If a truck's tiller presses its driver against a wall, the end of the tiller must trip a switch. Your part is the red button on that end.

Datum: the housing's flat end, y = 0 outwards, with the switch's axis at x = 0, z = 0. The end is 92 wide and reaches from z = -24 to 24; the housing's top rises to z = 30 at 34 behind it.

- Plunger: 10 mm diameter, standing out to y = 28. It trips at 2 mm and bottoms at 5.
- Switch collar: 20 mm diameter, to y = 2.
- Return spring, 10 N: 14 mm outside, from y = 2 to 17.
- Two guide pins, 8 mm, slide in the housing at x = ±20, z = 17.5. They and the plunger are to be fixed in your part.

Travel should end at 4 mm, on something stronger than the switch. A body must meet no edges. Indoor use, 150 a year.

The shape is rounded outside and full of bores inside, and 150 a year won't pay for a mould. I print it in red PETG, which is tough enough for knocks.

The inner face stands at y = 4. After 4 mm it lands flat on the housing's end, so a hard push goes into the housing and the plunger never bottoms.

The block is as wide as the housing, 92, and reaches from z = -36 to 50, so a body touches it before the housing. A lip runs back over the housing's top and covers the moving gap from above. At the sides and below, the gap stays open: at 4 mm it keeps fingers out, but it can nip a fold of skin or cloth. The large outer corners have 16 mm radii and the side edges 3.5.

The bores follow the switch. The collar gets 22 mm, 3 deep. The spring gets a 15.5 pocket that ends at y = 17, and the plunger a 10.3 hole to y = 28, with about 7 of plastic beyond it.

The guide pins are cemented 18 deep in 8.2 holes. With two of them, the cap can't turn about the plunger. The plunger is cemented too, in the last 11 of its hole.

The model, in CadQuery:

```python
"""Belly cap. The housing's flat end, y = 0 in the brief, is at y = 272 (HEAD_Y1) here; x and z are as in the brief."""

import cadquery as cq

SIDES = (-1, 1)
HEAD_Y1 = 272
HEAD_NARROW = 46
BELLY_TRAVEL = 4
BELLY_GUIDES, BELLY_GUIDE, GUIDE_SEAT = [(s * 20, 17.5) for s in SIDES], (8, 80), 18  # two pins carry the belly cap

ORIGIN = [(0, 0)]
BELLY_Y, PLUNGER_OUT = HEAD_Y1 + BELLY_TRAVEL, 28  # the cap's inner face, which lands on the housing, and how far the switch's plunger stands out
BELLY_SPRING = (1.2, 14, 15)  # wire, outside, fitted length


def make_belly_cap():
    # corners (y, z, radius)
    corners = [(HEAD_Y1 - 34, 50, 5), (HEAD_Y1 + 28, 48, 16), (HEAD_Y1 + 38, -16, 16), (BELLY_Y, -40, 4), (BELLY_Y, 29, 4), (HEAD_Y1 - 34, 35, 4)]
    cap = (
        cq.Workplane("YZ")
        .workplane(offset=-HEAD_NARROW)
        .polyline([(y, z) for y, z, _ in corners])
        .close()
        .extrude(2 * HEAD_NARROW)
    )
    for y, z, r in corners:
        cap = cap.edges(cq.selectors.NearestToPointSelector((0, y, z))).fillet(r)
    cap = cap.faces("|X").edges().fillet(3.5)

    return (
        cap.copyWorkplane(cq.Workplane("XZ", origin=(0, BELLY_Y, 0)))
        .pushPoints(ORIGIN)
        .hole(10.3, HEAD_Y1 + PLUNGER_OUT - BELLY_Y)
        .pushPoints(ORIGIN)
        .hole(BELLY_SPRING[1] + 1.5, HEAD_Y1 + 2 + BELLY_SPRING[2] - BELLY_Y)
        .pushPoints(ORIGIN)
        .hole(22, 3)  # passes over the switch's collar
        .pushPoints(BELLY_GUIDES)
        .hole(BELLY_GUIDE[0] + 0.2, GUIDE_SEAT)
    )


result = make_belly_cap()
```
